This part joins a wind turbine's 1.9 t head to its slewing ring and carries the gearmotor that turns it. Datum: the ring's axis, y toward the rotor.

- Above: a flat 6 mm steel floor.
- Below: the ring's inner race, which turns with this part, bore 472, outside 544, held from below by sixteen M12 x 60 bolts in 13.5 mm holes on 498, the first on +x. The race is 44.5 high. The toothed outer ring stands still on the tower, its top 11.5 mm below the part's underside.
- Gearmotor, on top of the floor: axis at y −366. Four M12 x 45 bolts enter from below at x ±99.3, y −366 ±41.1, and need 18 mm of thread in the motor. The motor's 180 mm spigot, 5 mm deep, sits in a 180.5 mm hole in the floor. An 80 mm pinion hub passes down.
- Cables hang through the middle, within 200 mm diameter.

The teeth push the two axes sideways with up to 34 kN, and apart with 12.5 kN at the same time. Rotor thrust of 10 kN acts 450 mm above the underside. Twelve a year.

The gear mesh only stays right if the 366 mm between ring and gearmotor can't change. One plate therefore carries both, and all its bolt holes are drilled in one setting.

That alone doesn't fix the distance. The race can shift 0.75 mm each way on its bolts, and the motor's spigot 0.25 mm in the floor. If both close up, the teeth lose 2 × 1 × tan 20° = 0.73 mm of backlash, and they have only 0.6 mm. So the motor is bolted down with its spigot pushed toward the ring, and the race is shifted until the teeth have their 0.6 mm before its bolts are tightened. With class 8.8 bolts at 42 kN each and a friction of 0.15, the race's sixteen then hold 100 kN. The motor's four hold only 25 kN, so at full load the spigot bears on the floor, after 0.5 mm at most.

It is S355, cut by laser with 5 mm of stock, welded under the floor, then faced to 20 mm after stress relief, since welding would warp a finished seat. At 20 mm the ring's bolts get 60 − 44.5 = 15.5 mm of thread, and the motor's bolts still reach 45 − 20 − 6 = 19 mm into the motor.

The round part is 540 mm outside, just inside the 544 mm race, and 450 mm in the bore, so the M12 threads have at least 15 mm of steel to either edge. An ear 240 mm wide runs back to y −451 under the gearmotor. It passes over the toothed ring with the 11.5 mm gap. A 90 mm hole clears the pinion's hub by 5 mm all round.

The part in build123d (millimetres):

```python
"""Ring pad. One plate carries the slewing ring and the yaw drive, and keeps their centres apart."""

import math
from build123d import *

CLEAR = {6: 6.6, 8: 9, 10: 11, 12: 13.5, 16: 18, 20: 22, 24: 28}
RING_PAD_T = 20
RACE_D = 544
RING_BORE = 472
RING_INNER_PCD = 498
RING_BOLTS = 16
YAW_MODULE, RING_TEETH, YAW_PINION_TEETH = 6, 105, 17
YAW_DRIVE_PCD = 215
YAW_HUB_D = 80
PAD_EAR_W, PAD_EAR_BACK = 240, 85  # the ring's pad goes on under the yaw drive
YAW_Y = -YAW_MODULE * (RING_TEETH + YAW_PINION_TEETH) / 2
UP = (Align.CENTER, Align.CENTER, Align.MIN)


def polar(r, degrees):
    return r * math.cos(math.radians(degrees)), r * math.sin(math.radians(degrees))


def circle_of(d, count, start=0):
    return [polar(d / 2, start + 360 * k / count) for k in range(count)]


def corners(w, h):
    return [(x * w / 2, y * h / 2) for x in (-1, 1) for y in (-1, 1)]


def boss(points, d, span, plane=Plane.XY, mode=Mode.ADD):
    """Cylinders at points of a plane, between two heights over it."""
    with Locations(*[plane.location * Pos(x, y, min(span)) for x, y in points]):
        Cylinder(d / 2, abs(span[1] - span[0]), align=UP, mode=mode)


def drill(points, d, span, plane=Plane.XY):
    boss(points, d, span, plane, Mode.SUBTRACT)


YAW_DRIVE_HOLES = corners(*polar(YAW_DRIVE_PCD, 22.5))
YAW_DRIVE_BOLTS = [(x, YAW_Y + y) for x, y in YAW_DRIVE_HOLES]

with BuildPart() as pad:
    with BuildSketch():
        Circle(RACE_D / 2 - 2)
        RectangleRounded(PAD_EAR_W, PAD_EAR_BACK - YAW_Y, 25, align=(Align.CENTER, Align.MAX))
        Circle(RING_BORE / 2 - 11, mode=Mode.SUBTRACT)
    extrude(amount=RING_PAD_T)
    drill(circle_of(RING_INNER_PCD, RING_BOLTS), 12, (0, RING_PAD_T))
    drill(YAW_DRIVE_BOLTS, CLEAR[12], (0, RING_PAD_T))
    drill([(0, YAW_Y)], YAW_HUB_D + 10, (0, RING_PAD_T))

result = pad.part
```
